- A barometer gives a small indoor drone its height. Gusts from the propellers and light on the chip disturb the reading, and this part must shield it from both while still letting the room's pressure through.
- Datum: the circuit board's top face, at the sensor's centre.
- The sensor is 2.5 × 2.0 mm and 0.95 mm high, with its pressure hole on top.
- A flat plastic cover lies 3.3 mm above the board. It comes off for repairs, and the part should come away with it.
- Other components leave a free area of 10 × 10 mm round the sensor.
- It must not load the sensor hard.
- 10,000 a year.

Air has to pass slowly but not in gusts, which calls for a pad of open-celled foam over the sensor. The foam is dark grey, because a pale one would let light through to the chip. It is die cut from self-adhesive sheet and stuck to the cover, so it lifts off with it and leaves no glue near the pressure hole.

The space above the sensor is 3.3 − 0.95 = 2.35 mm. A 3.2 mm pad is squeezed there by 0.85 mm, about 27%, which keeps it in contact without pressing hard. Round the sensor it ends 0.1 mm above the board, so it surrounds the chip's sides almost completely.

The pad is 5 × 5 mm. That covers the sensor with at least 1.25 mm to spare on each side, enough for placing it by hand. The corners have a 1 mm radius, so they are less likely to peel.

The part in OpenSCAD (millimetres):

```openscad
// Barometer foam. Z = 0 is its lower face, 0.1 mm above the board; its top face sticks to the cover.

$fn = 96;

FOAM_W = 5;
FOAM_T = 3.2;
FOAM_R = 1;

linear_extrude(FOAM_T)
    offset(r = FOAM_R)
        square(FOAM_W - 2 * FOAM_R, center = true);
```
